- Free-running wheel at the side of a snake robot's head. The head is pushed against steps and walls and must slide along them, so the tread should grip as little as possible.
- Datum: the head's side wall. A boss 20 mm across stands out 5.8 mm; from it a steel journal of 9.9 mm runs to 11.5 mm, and a retaining head 16 mm across to 14 mm.
- Tread diameter 100 mm, to stand level with the robot's other wheels.
- A wheel behind swings past: stay within 15 mm of the wall.
- Worst loads on the tread: 55 N radial and 110 N sideways, from neck joints stalled at 10 N m, 181 and 90.5 mm away.
- Dry dust, no lubrication. Light, as the neck lifts it.
- Four a year.

Acetal settles both the tread and the bearing: it is slippery, and it runs dry on steel. The wheel is turned from bar.

A solid disc 13 mm wide would weigh about 144 g at the end of the neck. I hollow the side toward the head and leave a 3 mm web, a rim 3.5 mm thick and a hub 24 across, which comes to about 50 g. The hollow also swallows the head's boss, so the rim can run 1 mm off the wall.

The bore is 10 mm on the 9.9 journal and 5.3 mm long. At 55 N that is 55 / (9.9 × 5.3) = 1 MPa, little for acetal. The 110 N sideways tries to tip so short a hub; to be tested. A pocket 16.5 across sinks the retaining head flush with the outer face, so nothing catches there. It leaves 0.4 mm of end play. The tread's edges are rounded at 2 mm to ride over corners.

CAD program (CadQuery, mm):

```python
"""Dummy wheel. z runs outward along the axle from the robot's centre plane; the head's side wall is at z = 48."""

import cadquery as cq

WHEEL_D = 100
DUMMY_Z, DUMMY_W, DUMMY_EDGE = 49, 13, 2
DUMMY_WEB, DUMMY_RIM, DUMMY_BOSS_D, DUMMY_BOSS_L = 3, 93, 24, 8  # hollow on the side toward the head
DUMMY_BORE = 10
STUB_HEAD = 16
STUB_HEAD_T = 2.5
STUB_PLAY = 0.2

DUMMY_FACE = DUMMY_Z + DUMMY_W
DUMMY_HUB, DUMMY_FLOOR = DUMMY_FACE - DUMMY_BOSS_L, DUMMY_FACE - DUMMY_WEB
POCKET_D, POCKET_DEPTH = STUB_HEAD + 0.5, STUB_HEAD_T + STUB_PLAY

boss = (
    cq.Workplane("XY", origin=(0, 0, DUMMY_HUB))
    .circle(DUMMY_BOSS_D / 2)
    .extrude(DUMMY_FLOOR - DUMMY_HUB)
)

wheel = (
    cq.Workplane("XY", origin=(0, 0, DUMMY_Z))
    .circle(WHEEL_D / 2)
    .extrude(DUMMY_W)
    .edges("%CIRCLE")
    .fillet(DUMMY_EDGE)
    .faces("<Z")
    .workplane()
    .hole(DUMMY_RIM, DUMMY_FLOOR - DUMMY_Z)
    .union(boss)
    .faces(">Z")
    .workplane()
    .cboreHole(DUMMY_BORE, POCKET_D, POCKET_DEPTH)
)

result = wheel
```
